- When a mower's track is tensioned, this piece moves the inner end of an idler's axle bolt along its beam.
- Datum: bolt axis x 0, beam face z 0, +x toward the beam's middle.
- The M12 bolt comes through a 13 mm slot in the beam. Its nut is 19 mm square and 9.5 high and needs a 14 mm hole under it. No spanner reaches the nut.
- An M10 screw lies along x at z 21. Its head, 6.4 mm high, pushes toward −x.
- The screw's locknut begins at x 75, and the idler may come 30 mm closer to it.
- A frame wall stands at z 44.
- Push at worst: 910 N, half the idler's load at peak track pull.
- Mud and water; 2,000 a year.

The bolt must be tightened from the far side alone, so the nut is welded to this bracket, which then needs a face for the screw to push on. An angle of 4 mm S235 gives both with one bend.

The tab's outer face stands at x 30. With the screw's head it reaches 36.4, and 66.4 when the idler is slid right in, which leaves over 8 mm to the locknut. The tab is 32 mm high, so it backs the whole head and stays clear of the wall.

The bracket is 30 mm wide and bears 8.5 mm on each side of the slot. At 910 N the flat leg carries 910 × 19 / 80 in bending and 910 / 120 in compression, together 224 MPa, just under yield. That is acceptable because the tightened bolt normally holds the idler by friction.

It is laser-cut, bent and tumbled, then zinc plated after the nut is welded on, so the weld is covered too.

CAD program (build123d, mm):

```python
"""Nut bracket. It carries the weld nut for the inner end of an idler's axle bolt."""

from build123d import *

ADJUSTER_TAB = 30
ADJUSTER_W, ADJUSTER_H, ADJUSTER_T, ADJUSTER_HEEL = 30, 34, 4, 17
WELD_NUT = (19, 9.5, 14)  # M12, DIN 928: square, height, hole under it
UP = (Align.CENTER, Align.CENTER, Align.MIN)


def outline(*corners):
    """A face through corners (x, y), or (x, y, radius) where one is rounded."""
    with BuildSketch() as face:
        Polygon(*[corner[:2] for corner in corners], align=None)
        for x, y, radius in (corner for corner in corners if len(corner) > 2):
            fillet(face.vertices().sort_by_distance((x, y, 0))[0], radius)
    return face.sketch


def folded(points, thickness, radius=None):
    """The section of a bent sheet that lies to the left of the line through points."""
    radius = radius or thickness
    ways = [(Vector(b) - Vector(a)).normalized() for a, b in zip(points, points[1:])]
    near, far = [], []
    for point, before, after in zip(points, [ways[0], *ways], [*ways, ways[-1]]):
        left = Vector(-before.Y - after.Y, before.X + after.X) * (thickness / (1 + before.dot(after)))
        turn = before.cross(after).Z
        radii = [(), ()] if abs(turn) < 1e-6 else [(radius + thickness,), (radius,)][::1 if turn > 0 else -1]
        near.append((*point, *radii[0]))
        far.append((point[0] + left.X, point[1] + left.Y, *radii[1]))
    return outline(*near, *far[::-1])


hole = WELD_NUT[2]

with BuildPart() as bracket:
    with BuildSketch(Plane.XZ):
        add(folded([(-ADJUSTER_HEEL, 0), (ADJUSTER_TAB, 0), (ADJUSTER_TAB, ADJUSTER_H - 2)], ADJUSTER_T))
    extrude(amount=ADJUSTER_W / 2, both=True)
    fillet(bracket.edges().filter_by(Axis.Z).group_by(Axis.X)[0], 8)
    fillet(bracket.edges().filter_by(Axis.X).group_by(Axis.Z)[-1], 4)
    Cylinder(hole / 2, ADJUSTER_T, align=UP, mode=Mode.SUBTRACT)

result = bracket.part
```
